We need a slat that ties a round tabletop's rim to the bearer under it. There are two of this hand in each table, 3,000 a year, left bare outdoors.

Take x from the table's centre line and y outward from the slat's own centre line; depths are from the top face.

- Centre rail: edge at x = 40. Rim: edge at 45°, crossing y = 0 at x = 358.4 and running closer to the centre line as y grows. Both have grooves 6 mm high and 10 mm deep, starting 7 mm down.
- Neighbouring slats: 50 mm wide at a pitch of 52.35 mm.
- Bearer: parallel to the slat, from y = -8.6 to 16.4, ending at x = 250, its top 28 mm down. One 4 mm screw comes up at x = 130, y = 3.9 and enters 20 mm.
- Inward of the bearer, other parts rise to 20 mm below the top face.

A hand may press on the rim end with 300 N.

Beyond the bearer's end this slat is a cantilever that carries the rim. At the rim, 300 N acts 108 mm out and gives 32 N·m. The slat is therefore 28 mm thick over the bearer, which also brings it down on to the bearer's top. The thick strip alone, 32.6 mm wide, sees under 8 MPa.

The inner 17.4 mm of its 50 mm width is rebated to 20 mm, because other parts rise there. The rebate runs 1 mm past the bearer's inner face. That makes the slat handed.

It is teak, sawn to length with one 45° end and tongued on the router. The tongues are 5.8 mm thick and enter the grooves by 9 mm, with the shoulders 1 mm clear. Both are glued, so that the slat can hold the rim up. The screw pilot is 2.8 mm across and 22 mm deep, which leaves 6 mm under the top face.

CAD program (CadQuery, mm):

```python
"""Right bearer slat."""

import math

import cadquery as cq

TOP_R = 500
TOP_T = 28
OPENING = 420  # from the centre to the straight inner edge of a rim segment
CENTRE_W = 80
SLATS, SLAT_W = 16, 50  # in each field
SLAT_GAP = (2 * OPENING - SLATS * SLAT_W) / (SLATS + 1)  # for swelling and rain
BEARER_ROW = 4
SLAT_T = 20  # over the bearers the slats are as thick as the rim
SEAM = 1  # at the shoulders of the slats
FIT = 0.2  # play of a tongue, spline or tenon
GROOVE_W, GROOVE_D = 6, 10
LIP = (SLAT_T - GROOVE_W) / 2
LEG_T = 25
OUTER_SPAN = 400  # between the outer legs
PIVOT_GAP = 2  # filled by a spacer washer
BEARER_SPAN = OUTER_SPAN + 2 * (PIVOT_GAP + LEG_T)
BEARER_T = 25
BEARER_Y = (BEARER_SPAN + BEARER_T) / 2
SLAT_SCREW_X = 130
REBATE_Y = BEARER_SPAN / 2 + SEAM  # room for the cleats and the outer legs' heads under the thick slats
PILOT_D = 2.8
PILOT_DEPTH = 22

SLAT_Y = (BEARER_ROW + 0.5) * (SLAT_W + SLAT_GAP)


def slat_outline(inset):
    """The slat's share of the opening, kept `inset` from the centre rail and the rim."""
    start = CENTRE_W / 2 + inset
    # this row ends at a 45 degree side of the octagonal opening
    end = math.sqrt(2) * (OPENING - inset) - SLAT_Y
    return [
        (start, -SLAT_W / 2),
        (end + SLAT_W / 2, -SLAT_W / 2),
        (end - SLAT_W / 2, SLAT_W / 2),
        (start, SLAT_W / 2),
    ]


slat = cq.Workplane("XY").polyline(slat_outline(SEAM)).close().extrude(-TOP_T)

tongues = (
    cq.Workplane("XY", origin=(0, 0, -LIP - FIT / 2))
    .polyline(slat_outline(SEAM - GROOVE_D))
    .close()
    .extrude(FIT - GROOVE_W)
)

rebate = cq.Workplane(
    "XY", origin=(0, REBATE_Y - SLAT_Y - SLAT_W, -SLAT_T - TOP_T)
).box(TOP_R, SLAT_W, TOP_T, centered=False)

pilot = (
    cq.Workplane("XY", origin=(SLAT_SCREW_X, BEARER_Y - SLAT_Y, -TOP_T))
    .circle(PILOT_D / 2)
    .extrude(PILOT_DEPTH)
)

result = slat.union(tongues).cut(rebate).cut(pilot)
```
